Design the lengthwise member that carries one side of a platform cart's deck. Two go into each cart, so 400 a year.

Measure from its rear end, which is welded to a handle socket. A rolled steel skirt stands 730.8 ahead of that socket and can be slightly out of place. The deck lies on top and is welded on. Wheel brackets, cut to suit your section, are centred at 118.8 and 585.8. Cross members butt against the inner side at 32.8, 247.8, 347.8, 447.8 and 662.8.

A battery tray of about 7 kg hangs from four M6 screws, two of them here, at 272.8 and 407.8. They come from below, and nobody can reach the far side. Push-in cable saddles for a 9 mm hole, in walls up to 2 mm, go underneath at 190.8, 467.8 and 692.8.

The member takes half of a 150 kg payload, 736 N, at any point between the brackets. The handle's grip, 815 above the member's middle, is pushed or pulled with 300 N; two sockets share this, so each passes 122,000 N mm into its member's rear end. There is room for 35 x 35. It's painted with the body, indoors.

Sawn square tube suits this: flat faces for the deck, brackets and cross members to weld to, and no tooling. I take 25 x 25 x 2 in S235.

The worst place for the payload alone is over the screw hole at 407.8, which lies 289 from one bracket and 178 from the other. The moment is 736 × 289 × 178 / 467 = 81,000 N mm. With a 9 mm hole in the lower wall the section modulus is about 920 mm³, so 88 MPa, without counting the deck.

A forward push on the handle bends the member the same way, and fades toward the front bracket. The worst place is then the screw hole at 272.8, which lies 154 from the rear bracket and 313 from the front one. The payload gives 736 × 154 × 313 / 467 = 76,000 N mm there and the handle 122,000 × 313 / 467 = 82,000. Together that is 158,000 N mm, so 172 MPa, again without the deck. S235 yields at 235.

The 2 mm wall is also the most the cable saddles accept. M6 blind rivet nuts need the same 9 mm hole, so all five holes are alike and are drilled in one jig, through the lower wall only. The upper wall stays whole under the deck.

The length is 730.3. That leaves 0.5 at the front for the skirt's scatter, which the weld bridges.

The model, in build123d:

```python
"""Rail. The origin is the tube's middle; the rear end lies at y = -365.15, and the deck is above.
RAIL_NUT_YS and RAIL_CLIP_YS count from the cart's middle, 17.35 behind the tube's."""

from build123d import *

DOWN = (Align.CENTER, Align.CENTER, Align.MAX)
RAIL_GAP = 0.5
LENGTH = 770
SKIN = 2
INSIDE_END = LENGTH / 2 - SKIN
RELEASE_Y = -157
TUBE, TUBE_WALL, TUBE_R = 25, 2, 3
RAIL_NUT_YS = (-75, 60)
RIVET_NUT_D = 9
PLATE = 4
RAIL_CLIP_YS = (RELEASE_Y, 120, 345)
POST = 30
WEB_PLAY = 0.2
REAR_PLAY = 1
SOCKET_DEPTH = POST + WEB_PLAY + REAR_PLAY
RAIL_LENGTH, RAIL_Y = 2 * INSIDE_END - SOCKET_DEPTH - PLATE - RAIL_GAP, (SOCKET_DEPTH + PLATE - RAIL_GAP) / 2  # from the socket to the front skirt


def tube_section(plane, size, wall):
    with BuildSketch(plane) as section:
        RectangleRounded(size, size, TUBE_R)
        RectangleRounded(size - 2 * wall, size - 2 * wall, TUBE_R - wall, mode=Mode.SUBTRACT)
    return section.sketch


with BuildPart() as rail:
    extrude(tube_section(Plane.XZ, TUBE, TUBE_WALL), amount=RAIL_LENGTH / 2, both=True)
    with Locations(*[(0, y - RAIL_Y, 0) for y in RAIL_NUT_YS + RAIL_CLIP_YS]):
        Cylinder(RIVET_NUT_D / 2, TUBE, align=DOWN, mode=Mode.SUBTRACT)

result = rail.part
```
